Needed: the short spacer between a scraper head's mounting flange and the plate that carries its pivot. Six a year, two per machine.

- The two plates are parallel, with 161.5 mm between their faces. Both are steel and can be welded.
- Four screw heads of 18 mm lie on the flange at ±42 and ±66 mm from the common axis. A key must reach them from this side.
- Worst load: 15 kN parallel to the axis, acting 435 mm to one side and 162 mm above or below it, when the head is caught at one end of a blade.
- It lives in salt water and flying debris.

The load may catch either end of the head, and drag bends the part the other way as well. A round tube is equally strong in every direction, so I saw it from stock: 101.6 mm outside, 6.35 mm wall, S355, cut square to 161.5 mm.

The two offsets make a lever of 464 mm, so the bending moment is 15 kN × 464 mm = 7.0 kN m. With a section modulus of 42,600 mm³ that is 163 MPa, and the direct push adds 8 MPa, so the tube works at under half its yield strength. A 76.2 mm tube with the same wall would see about 320 MPa, too close for a part that takes knocks.

A larger tube would crowd the screws. Their heads begin 69 mm from the axis, and this tube ends at 51 mm, which leaves room for the weld and a key. Both ends are welded to their plates, and two saw cuts are all the shaping it needs. Bare S355 rusts in salt water, so it must be painted once it is welded: 0.3 mm in three coats, where the paint line lays only 0.12 mm.

The model, in OpenSCAD:

```openscad
// Neck.

$fn = 192;

T6 = 6.35;
T13 = 12.7;
T16 = 15.88;
T19 = 19.05;
SLIDE_END = 2040;
NECK_D = 101.6;
NECK_START = SLIDE_END + T16 + T13;
YOKE_FACE = 2345;
TILT_SPRING_FITTED_LENGTH = 80;
NECK_FACE = YOKE_FACE - T19 - TILT_SPRING_FITTED_LENGTH;

rotate([90, 0, 90])
    linear_extrude(height = NECK_FACE - T16 - NECK_START)
        difference() {
            circle(d = NECK_D);
            circle(d = NECK_D - 2 * T6);
        }
```
